Tool hoses run through the middle of a robot's tilting wrist and rub on what stands beside them. One side of their way needs a smooth lining.

- Datum: the hose axis and the flat top of the wrist's drum. The flat is 204 mm across.
- The hoses come up through a tube of 34 mm bore on the axis, which ends level with the flat.
- An iron column, 66 mm in diameter, stands with its nearest side 27 mm from the axis, in direction +y. It rises 150 mm above the drum. The hoses must not touch it.
- A 2 mm sheet that lines the other side lies on the drum already. This part goes on top of it and shares its screws.
- Four M4 threads at x = ±75 mm, y = 8 and −28 mm.
- Light rubbing loads, dust and splashes.
- 300 a year.

The lining needs a foot on the drum and a wall in front of the column, which makes it a bent angle. I cut it by laser from 2 mm DC01 steel and bend it once, so no tooling is needed.

The foot is 166 × 54 mm, reaches all four screws and stays on the drum's flat. Its 36 mm hole is 2 mm wider than the tube's bore, so the sheet's edge stands back from the hoses.

The wall is 60 mm wide and has its back 26 mm from the axis, 1 mm clear of the column. It rises just past the column's top, where its corners are rounded to 10 mm. The bend has a 2 mm inside radius. Tumbling takes the burrs off the edges before powder coating, because hoses slide on them all day.

The model, in FreeCAD:

```python
"""Column guard. z runs up the hose axis from the foot's underside, which lies 2 mm above the drum's flat.

DRUM_TOP and the ends of J6_PINION are measured from the wrist's tilt axis, those of J6_WHEEL from its reducer's output face.
"""

import math
import FreeCAD as App
import Part
from FreeCAD import Vector


class Gear:
    def __init__(self, module, teeth, start, end):
        self.module, self.teeth, self.start, self.end = module, teeth, start, end


def polar(radius, angle, y=0, z=0):
    return Vector(0, y + radius * math.cos(math.radians(angle)), z + radius * math.sin(math.radians(angle)))


def corners(width, height, x=0, y=0):
    return [(x + i * width / 2, y + j * height / 2) for i in (-1, 1) for j in (-1, 1)]


CLEAR = {3: 3.4, 4: 4.5, 5: 5.5, 6: 6.6, 8: 9, 10: 11, 12: 13.5, 16: 17.5}
SHEET = 2
DRUM_TOP = -114
J6_WHEEL, J6_PINION = Gear(1.5, 52, 61, 73), Gear(1.5, 28, -146, -133)
J6_CENTRES = J6_WHEEL.module * (J6_WHEEL.teeth + J6_PINION.teeth) / 2
COLUMN_R = 33
GUARD_SPOTS, GUARD_HOSE_HOLE, GUARD_WIDTH, COLUMN_GUARD_WIDTH = corners(150, 36, 0, -10), 36, 178, 60
COLUMN_GUARD_BEND = J6_CENTRES - COLUMN_R - 1 - 2 * SHEET


def sector(y, z, radii, angles):
    """A piece of a ring in the YZ plane."""
    inner, outer = [
        [polar(r, a, y, z) for a in (angles[0], sum(angles) / 2, angles[1])] for r in radii
    ]
    edges = [
        Part.Arc(*inner).toShape(),
        Part.LineSegment(inner[2], outer[2]).toShape(),
        Part.Arc(*reversed(outer)).toShape(),
        Part.LineSegment(outer[0], inner[0]).toShape(),
    ]
    return Part.Face(Part.Wire(edges))


def column_guard_floor(bend, width):
    length, depth = GUARD_WIDTH - 12, 54
    plate = Part.makeBox(length, depth, SHEET, Vector(-length / 2, -10 - depth / 2, 0))
    upright = [e for e in plate.Edges if abs(e.Length - SHEET) < 1e-6]
    plate = plate.makeFillet(6, upright)
    tab = Part.makeBox(width, 2 * bend, SHEET, Vector(-width / 2, -bend, 0))
    holes = [Part.makeCylinder(GUARD_HOSE_HOLE / 2, SHEET + 2, Vector(0, 0, -1))]
    holes += [Part.makeCylinder(CLEAR[4] / 2, SHEET + 2, Vector(x, y, -1)) for x, y in GUARD_SPOTS]
    return plate.fuse(tab).removeSplitter().cut(holes)


def column_guard_leg(bend, width):
    leg = Part.makeBox(width, SHEET, COLUMN_R - DRUM_TOP, Vector(-width / 2, bend + SHEET, 2 * SHEET))
    top = [e for e in leg.Edges if abs(e.Length - SHEET) < 1e-6 and e.CenterOfMass.z > 3 * SHEET]
    return leg.makeFillet(10, top)


def guard(bend, width):
    """One side of the lining that tool hoses slide on, on their way through the tilt body."""
    floor = column_guard_floor(bend, width)
    curve = sector(bend, 2 * SHEET, (SHEET, 2 * SHEET), (-90, 0))
    curve.translate(Vector(-width / 2, 0, 0))
    curve = curve.extrude(Vector(width, 0, 0))
    leg = column_guard_leg(bend, width)
    return floor.multiFuse([curve, leg]).removeSplitter()


result = guard(COLUMN_GUARD_BEND, COLUMN_GUARD_WIDTH)
Part.show(result)
```
